At each top corner of a clothes rack, two wire frames swing about the same axle as the legs. This piece sits on the axle, just inside the leg hinge, and carries one eye of each frame. Distances run inward from the hinge's face.

- Axle: 6 mm steel, fixed in length; a washer 9 mm across stands at 22.1 mm and ends the space. The hinge's two PA6 discs, 21 mm thick together, sit on the same axle and swell into that space when damp.
- Eyes: painted 5.5 mm wire, about 12.5 mm inside and 23.7 mm outside, centred at 10 and 16 mm. They must not slide off inward.
- Load: up to 36 N from each eye, across the axle.
- Motion: each frame swings through about 125 degrees in use, some thousands of times, with no grease.
- Washing hangs close by, so it must not rust or stain.

300,000 are needed a year.

Polyamide PA6 runs dry on steel and on paint, and doesn't stain, so a small flanged moulding does the whole job.

The barrel is 12 mm thick at the flange, which leaves the painted eyes about 0.5 mm of play. Its outside tapers slightly toward the hinge for draft. The bore starts at 6.3 mm at the flange and widens toward the hinge, so the axle always passes, and the wall stays between 2.5 and 2.9 mm.

The flange is at the inner end, 22 mm across and 2.5 mm thick. It covers most of the wire's width and keeps the eyes on, and it gives the washer a flat face. Its outer edge is rounded by 1 mm.

The piece is 21.5 mm long in a space of 22.1 mm. The hinge's discs swell into the same 0.6 mm, which is 1.4% of the 42.5 mm of PA6 on the axle. In ordinary room air PA6 grows by about 0.7%, here 0.3 mm, so the hinge stays free. Soaked through, it grows by more than 2%, here over 0.8 mm, and the hinge binds until it dries.

The part in CadQuery (millimetres):

```python
"""Bush. It stands on the flange's washer face, z = 0; +Z runs toward the hinge, whose face is at the barrel's end."""

import cadquery as cq

DRAFT = 1
BUSH, BUSH_HOLE, BUSH_H, FLANGE, FLANGE_H, FLANGE_EDGE = 12, 6.3, 21.5, 22, 2.5, 1  # carries one eye of each frame

flange = (
    cq.Workplane("XY")
    .circle(FLANGE / 2)
    .extrude(FLANGE_H)
    .faces("<Z")
    .edges()
    .fillet(FLANGE_EDGE)
)
barrel = (
    cq.Workplane("XY")
    .workplane(offset=FLANGE_H)
    .circle(BUSH / 2)
    .extrude(BUSH_H - FLANGE_H, taper=DRAFT / 2)
)
hole = cq.Workplane("XY").circle(BUSH_HOLE / 2).extrude(BUSH_H, taper=-DRAFT / 2)

result = flange.union(barrel).cut(hole)
```
